- Lifts a 31 g indoor quadcopter; this one turns anticlockwise seen from above. Two a craft, 40,000 a year.
- Motor: plain 1.0 mm shaft, 5.1 mm free above a 2.4 mm boss. Datum: top of that boss. The motor's cap, 8 mm across with cooling holes, lies 0.7 mm below it.
- Runs in a duct of 32.5 mm bore, from 1.2 mm below the datum to 4.3 mm above. The tips must stay within its height.
- Hovers near 21,000 rpm; full throttle is 33,000 rpm with 0.88 mN m, for about 20 g of thrust.
- Strikes curtains and furniture, lives in damp and dry rooms, and is changed at home.

Thin blades that get knocked call for a tough plastic that fills fine edges, so this is PA6, injection moulded. Four blades, 31 mm across, leave 0.75 mm to the duct. They flatten from about 36 degrees near the hub to 13 at the tip, as the blade's speed grows with radius. Each is 0.6 mm thick, with edges of 0.25 and 0.2 mm. At full speed a blade of about 0.05 g pulls with 5 N, around 1.5 MPa at its root.

With a plain shaft, a press fit is the simplest hold. The bore guides at 1.05 mm, then grips at 0.96 mm over the last 2.2 mm, which should stay tight when nylon swells; hold and pressing force need a test. A small vent lets the air out.

The hub is hollow with a 0.8 mm wall, to save mass and thin the lump. The top 3.4 mm stays solid, about 2.2 mm thick beside the bore, and may sink or hide voids: cut the first mouldings open there. Only its inner boss reaches down to the datum; the rim stays 2.1 mm above the cap's cooling holes.

The model, in FreeCAD:

```python
"""Propeller CCW. Its axis is z; the datum, the top of the motor's boss, lies at z = 10.7."""

import math
import FreeCAD as App
import Part
from FreeCAD import Vector

PAD_TOP = 2.4
HUB_D, HUB_LOW, HUB_SHOULDER, HUB_TOP, HUB_TIP_D, HUB_WALL = 6.8, 12.1, 16, 21, 1.8, 0.8
HUB_BOSS_D, HUB_ROOM_TOP, HUB_VENT, HUB_STEP = 2.6, 17.6, 0.8, 0.25
HUB_GUIDE, HUB_BORE, HUB_GRIP = 1.05, 0.96, 2.2         # led on the 1 mm shaft and pressed on its end; still tight once the nylon has swollen
BLADES, BLADE_CAMBER, BLADE_POINTS = 4, 0.06, 9
BLADE_THICK, BLADE_NOSE, BLADE_TAIL = 0.6, 0.25, 0.2
BLADE_ROWS = [(2, 2.1, 16.4, -1.9, 12.6), (4.2, 3.3, 16.6, -2.3, 12.5), (6.6, 4.1, 16.5, -2.6, 12.6),
              (9.5, 3.7, 15.8, -2.6, 12.9), (12.4, 2.9, 15.1, -2.4, 13.2), (15.35, 2.15, 14.5, -2.15, 13.5)]
SHAFT_FREE = 5.1
CAP_BOSS_TOP = 8.3


def blade_line(row, hand, rise=0.0):
    """Points across a blade from trailing to leading edge: its camber line, or with rise +1 or -1 its upper or lower face."""
    r, y1, z1, y0, z0 = row
    chord = math.hypot(y1 - y0, z1 - z0)
    steep = chord / (y1 - y0)
    points = []
    for k in range(BLADE_POINTS):
        t = (1 - math.cos(math.pi * (k + 1) / (BLADE_POINTS + 1)) / math.cos(math.pi / (BLADE_POINTS + 1))) / 2        # closer toward the edges
        edge = BLADE_TAIL + (BLADE_NOSE - BLADE_TAIL) * t
        thick = edge + (BLADE_THICK - edge) * (1 - (2 * t - 1) ** 8)
        z = z0 + (z1 - z0) * t + steep * (4 * t * (1 - t) * BLADE_CAMBER * chord + rise * thick / 2)
        points.append(Vector(r, hand * (y0 + (y1 - y0) * t), z))
    return points


def spline(points):
    curve = Part.BSplineCurve()
    curve.interpolate(Points=points, Parameters=[float(k) for k in range(len(points))])
    return curve.toShape()


def blade(hand):
    sections = []
    for row in BLADE_ROWS:
        upper, lower = blade_line(row, hand, 1), blade_line(row, hand, -1)
        sections.append(Part.Wire([spline(upper), Part.makeLine(upper[-1], lower[-1]),
                                   spline(lower[::-1]), Part.makeLine(lower[0], upper[0])]))
    return Part.makeLoft(sections, True, False, False, 8)


def turned(edges):
    """A closed profile in the XZ plane, revolved about z."""
    return Part.Face(Part.Wire(edges)).revolve(Vector(0, 0, 0), Vector(0, 0, 1), 360)


def outline(points):
    return Part.makePolygon([Vector(x, 0, z) for x, z in points]).Edges


def propeller(hand):
    """Four twisted blades on a hollow ogive hub, whose boss stops on the motor's cap."""
    seat = PAD_TOP + CAP_BOSS_TOP
    crown = (HUB_TIP_D / 2 + HUB_STEP, HUB_TOP - HUB_STEP)
    edges = outline([crown, (HUB_TIP_D / 2, HUB_TOP - HUB_STEP), (HUB_TIP_D / 2, HUB_TOP), (0, HUB_TOP), (0, seat),
                     (HUB_BOSS_D / 2 - 0.05, seat), (HUB_BOSS_D / 2, HUB_LOW), (HUB_D / 2, HUB_LOW), (HUB_D / 2, HUB_SHOULDER)])
    ogive = Part.BezierCurve()
    ogive.setPoles([Vector(HUB_D / 2, 0, HUB_SHOULDER), Vector(HUB_D / 2, 0, HUB_TOP - 2.6),
                    Vector(HUB_TIP_D / 2 + 1.4, 0, HUB_TOP - 0.8), Vector(crown[0], 0, crown[1])])
    hub = turned(edges + [ogive.toShape()])

    one = blade(hand)
    prop = hub.multiFuse([one.rotated(Vector(0, 0, 0), Vector(0, 0, 1), k * 360 / BLADES) for k in range(BLADES)])

    # The hollow under the hub, and the bore with its lead-in
    inner = HUB_D / 2 - HUB_WALL
    room = turned(outline([(HUB_BOSS_D / 2, HUB_LOW), (inner, HUB_LOW), (inner - 0.08, HUB_SHOULDER), (inner - 0.3, HUB_ROOM_TOP),
                           (HUB_BOSS_D / 2 + 0.07, HUB_ROOM_TOP), (HUB_BOSS_D / 2, HUB_LOW)]))
    grip = seat + SHAFT_FREE - HUB_GRIP
    bore = turned(outline([(0, seat), (HUB_GUIDE / 2 + 0.2, seat), (HUB_GUIDE / 2, seat + 0.3), (HUB_GUIDE / 2, grip - 0.2),
                           (HUB_BORE / 2, grip), (HUB_BORE / 2, seat + SHAFT_FREE), (HUB_VENT / 2, HUB_TOP), (0, HUB_TOP), (0, seat)]))
    return prop.cut(room).cut(bore).removeSplitter()


result = propeller(1)
Part.show(result)
```
